A folding whiteboard easel stands on two U-shaped legs, each hanging from a hub at either side. Sizes are from the hub axis, 830 mm above the floor.

- The hub sockets are centred 654.4 mm apart and 15 mm beside the hub axis. They take a round end of 19.1 mm including coating, between 29.5 and 71 mm down.
- Each socket has a hole for a 4 mm blind rivet, 48 mm down, on the side facing the other leg.
- In use the leg leans 19° from upright. Its floor bar is centred 15 mm above the floor.
- Two rubber feet clip on the 19 mm bar, 222 mm either side of the middle. Each has a 3.8 mm peg that must point plumb.
- Folded, the board hangs inside the U. Its lower corners, rounded 19 mm, reach 307.6 mm from the middle and 816.6 mm below the axis.
- Load: 69 N upward at each foot.
- Indoor use, with knocks and floor cleaning; 60,000 a year.

The sockets and feet call for a 19 mm round member, and the load is mostly bending. I take mild steel tube with a 0.8 mm wall. If the floor gives no grip, 69 N acts 259 mm from the socket's mouth. Over a section modulus of 200 mm³ that is 89 MPa, against a yield of 235.

One length, bent twice over a mandrel, makes the whole U without a weld. The 70 mm bend radius is 3.7 tube diameters, and it passes the folded board's rounded corner with about 10 mm to spare.

The 4.3 mm rivet holes pierce only the wall that faces the other leg. The 4 mm peg holes are turned 19° out of the U's plane, so the feet stand flat when the leg leans. They lie 35 mm from the start of the bends, where the tube is still round. Powder coating comes last and covers the pierced edges.

The part in OpenSCAD (millimetres):

```openscad
// Leg, with Z up along it. The hub axis runs along X at Y = 15, Z = 0, and the other leg lies toward +Y.

$fn = 96;

BOARD_W = 614;
AXIS_Z = 830;
SPLAY = 19;
TUBE_D = 19;
BEND_R = 70;
TUBE_WALL = 0.8;
LEG_OFFSET = 15;  // each tube lies beside the hub's axis, so that the legs fold parallel
BAR_Z = 15;
LEG_L = (AXIS_Z - BAR_Z + LEG_OFFSET * sin(SPLAY)) / cos(SPLAY);
FOOT_X = 222;
PEG_HOLE = 4;
HUB_T = 16;
TUBE_SEAT = 29.5;
RIVET_HOLE = 4.3;
RIVET_AT = 48;
TOOTH_GAP = 0.2;
SHOE_T = 4;
LEG_X = BOARD_W / 2 + SHOE_T + TOOTH_GAP + HUB_T;

BEND_STEP = 1.5;  // degrees per facet of a bend
eps = 0.01;

// Each station is [x, z, angle]: a bend centre and the direction from it to the tube's axis.
function path(top) = let (x = LEG_X - BEND_R, z = -LEG_L + BEND_R) [
    [-x, top, 180],
    for (a = [180 : BEND_STEP : 270]) [-x, z, a],
    for (a = [270 : BEND_STEP : 360]) [x, z, a],
    [x, top, 360]
];

// Solid round bar of radius r along the path, with both ends at Z = top
module bent_rod(r, top) {
    stations = path(top);
    n = $fn;
    last = len(stations) - 1;

    points = [
        for (s = stations, j = [0 : n - 1])
            let (t = 360 * j / n, d = BEND_R + r * cos(t))
            [s[0] + d * cos(s[2]), r * sin(t), s[1] + d * sin(s[2])]
    ];
    sides = [
        for (i = [0 : last - 1], j = [0 : n - 1])
            let (k = (j + 1) % n)
            [i * n + k, i * n + j, (i + 1) * n + j, (i + 1) * n + k]
    ];
    start_cap = [for (j = [0 : n - 1]) j];
    end_cap = [for (j = [n - 1 : -1 : 0]) last * n + j];

    polyhedron(points = points, faces = concat([start_cap], sides, [end_cap]), convexity = 6);
}

module leg() {
    difference() {
        bent_rod(TUBE_D / 2, -TUBE_SEAT);
        bent_rod(TUBE_D / 2 - TUBE_WALL, -TUBE_SEAT + eps);
    }
}

module rivet_holes() {
    for (x = [-LEG_X, LEG_X])
        translate([x, TUBE_D / 2 + eps, -RIVET_AT])
            rotate([90, 0, 0])
                cylinder(h = 3 * TUBE_WALL + eps, d = RIVET_HOLE);
}

module peg_holes() {
    translate([0, 0, -LEG_L])
        rotate([180 + SPLAY, 0, 0])
            for (x = [-FOOT_X, FOOT_X])
                translate([x, 0, TUBE_D / 2 - 3 * TUBE_WALL])
                    cylinder(h = 3 * TUBE_WALL + eps, d = PEG_HOLE);
}

difference() {
    leg();
    rivet_holes();
    peg_holes();
}
```
